Two coils share each slot of a servo motor's stator, and they may belong to different phases. This piece keeps them apart and closes each of them off from the slot's mouth; the mouth itself stays open for the resin. Datum: the motor's axis, with the slot's centre line running outward from it.

- Finished coils leave a lane 5.6 mm wide along the centre line.
- A slot liner of 0.25 mm film covers the steel. Its floor face lies 80.3 mm from the axis. Its two lips lie under the tooth tips: they begin 2.8 mm off the centre line, 58.3 mm from the axis, and slope outward at 18°.
- Length of slot with its end insulators: 224 mm.
- A temperature sensor, 4 mm across, must fit between the coils in one slot.
- The converter switches 600 V, with spikes to twice that; winding at 140 °C; epoxy is poured round everything afterwards.
- It goes in endwise after winding.
- 60,000 a year.

A flat sheet between the coils would part them but leave the liner open at the mouth. A hat does both jobs. Its two sides lie against the coils, 5.6 mm over the outside, its crown rests on the liner's floor, and its brims lie on the liner's lips.

Each brim reaches 6.5 mm off the centre line and so overlaps its lip by 3.7 mm. With that, film closes all round each coil side, and a spark has no straight way to the tooth tip.

The material is PPSU film, 0.25 mm thick, die-cut as a strip and folded hot. It is good for 180 °C, above the winding's 140. The folds have a 0.75 mm inner radius. Between the sides 5.1 mm stay free, enough for the 4 mm sensor, and the resin fills the rest. The section is constant over all 224 mm, so the piece slides in from the end.

The part in build123d (millimetres):

```python
"""Phase separator."""

import math
from build123d import *

STACK_L = 220
SLOT_FLOOR = 80.6
TIP_EDGE = 58
TIP_SLOPE = 18
SLOT_MOUTH = 5.6  # this width stays free between the finished coils, down to the floor: the lane of a 4.5 winding needle
FILM_T, FILM_R, LINER_PLAY, SEPARATOR_FOOT = 0.25, 0.75, 0.02, 6.5  # liner and separator overlap under the tips, and so close round each coil side
INSULATOR_T = 2


def mirrored(side):
    return [(x, -y, *radius) for x, y, *radius in side] + side[::-1]


def outline(corners, plane=Plane.XY):
    """A polygon; a corner's third number is its radius."""
    with BuildSketch(plane) as sketch:
        Polygon(*[corner[:2] for corner in corners], align=None)
        for radius in sorted({corner[2] for corner in corners if len(corner) == 3}):
            places = [corner[:2] for corner in corners if corner[2:] == (radius,)]
            fillet([v for v in sketch.vertices() if any(math.dist((v.X, v.Y), place) < 0.001 for place in places)], radius)
    return sketch.sketch


def under_tip(y, inset=0.0):
    """A point on the underside of a tooth's tip, or that much off it, in a slot that lies along +x."""
    slope = math.radians(TIP_SLOPE)
    return TIP_EDGE + inset / math.cos(slope) + (y - SLOT_MOUTH / 2) * math.tan(slope), y


def separator_line():
    """The middle of the film: a hat whose sides lie on the two coils and whose brim lies on the liner's lips."""
    inset, side = LINER_PLAY + 1.5 * FILM_T, (SLOT_MOUTH - FILM_T) / 2
    return mirrored([under_tip(SEPARATOR_FOOT, inset), under_tip(side, inset), (SLOT_FLOOR - inset, side)])


def fold_angles(line):
    """How far a line turns at each corner; left is positive."""
    headings = [math.degrees(math.atan2(b[1] - a[1], b[0] - a[0])) for a, b in zip(line, line[1:])]
    return [(after - before + 180) % 360 - 180 for before, after in zip(headings, headings[1:])]


def film_section(line):
    normals = [(Vector(b) - Vector(a)).normalized().rotate(Axis.Z, 90) for a, b in zip(line, line[1:])]
    faces = {1: [], -1: []}
    for corner, a, b, fold in zip(line, [normals[0], *normals], [*normals, normals[-1]], [0, *fold_angles(line), 0]):
        for side, face in faces.items():
            place = Vector(corner) + (a + b) * (side * FILM_T / 2 / (1 + a.dot(b)))
            face.append((place.X, place.Y, FILM_R + FILM_T * (side * fold < 0)) if fold else (place.X, place.Y))
    return outline(faces[-1] + faces[1][::-1])


with BuildPart() as separator:
    extrude(film_section(separator_line()), amount=STACK_L / 2 + INSULATOR_T, both=True)

result = separator.part
```
